A round robot of 3.7 kg runs into furniture at 0.3 m/s with a bumper that wraps its front half, and behind that bumper an obstacle sensor and a wall sensor look out by infrared; one dark, glossy window has to cover both and hide them. Taking the robot's centre and the floor as datum, the bumper's outside is a cone of 162.5 mm radius at 34 mm height that narrows upward by 2.4°, its sensor openings span 34 mm straight ahead at 49 to 61 mm height and 22 mm on the right, centred 36 mm ahead of the middle, at 50 to 60 mm. The window must lie flush between 40 and 67 mm height, the bumper's wall there is 3.4 mm at its thinnest and must keep 1.2 mm behind the window, and yearly need is 120,000.

Both sensors need infrared to pass while the eye sees black, and the window takes the knocks itself. An infrared-passing grade of polycarbonate does both. It is injection moulded, fed from the middle of the lower edge so that both ends fill alike.

The band is 2 mm thick, which leaves about 1.4 mm of bumper behind it at the thinnest place. It runs from 41.4 to 65.4 mm, so nearly 4 mm of bonding face or more remains above and below the openings.

One strip covers both sensors and wraps the whole front. It stops 3 to 4.5 mm short of the widest point, so it slides on from the front without being spread.

The wall follows the bumper's 2.4° cone inside and out, which also gives the mould its draft. The long edges taper by 0.4 mm towards the back, so the band finds its recess. The ends lean 3.5°.

CAD program (FreeCAD, mm):

```python
"""Bumper window."""

import math
import FreeCAD as App
import Part
from FreeCAD import Vector

BODY_R = 162.5
BUMPER_Z = 34.0
BAND_Z, BAND_T, BAND_END, BAND_LEAN = (41.4, 65.4), 2.0, -3.0, 3.5


def tan(angle):
    return math.tan(math.radians(angle))


def figure(*corners):
    """A flat face with a closed outline through corners."""
    return Part.Face(Part.makePolygon([*corners, corners[0]]))


def revolved(*profile):
    """A profile turned about the z axis; its seam lies to the rear."""
    return figure(*profile).revolve(Vector(0, 0, 0), Vector(0, 0, 1), 360)


def bumper_skin(z, depth=0):
    """A point of the bumper's leaning outer wall, or so far under it."""
    return Vector(0, BODY_R - (z - BUMPER_Z) * tan(2.4) - depth, z)


low, high = BAND_Z
band = revolved(bumper_skin(low + 0.4, BAND_T), bumper_skin(high - 0.4, BAND_T), bumper_skin(high), bumper_skin(low))

# The front half, its ends leaning forward towards the top
bottom, top = low - 1, high + 1
front = figure(
    Vector(-180, -180, bottom),
    Vector(-180, BAND_END, bottom),
    Vector(-180, BAND_END - (top - bottom) * tan(BAND_LEAN), top),
    Vector(-180, -180, top),
).extrude(Vector(360, 0, 0))

result = band.common(front)
Part.show(result)
```
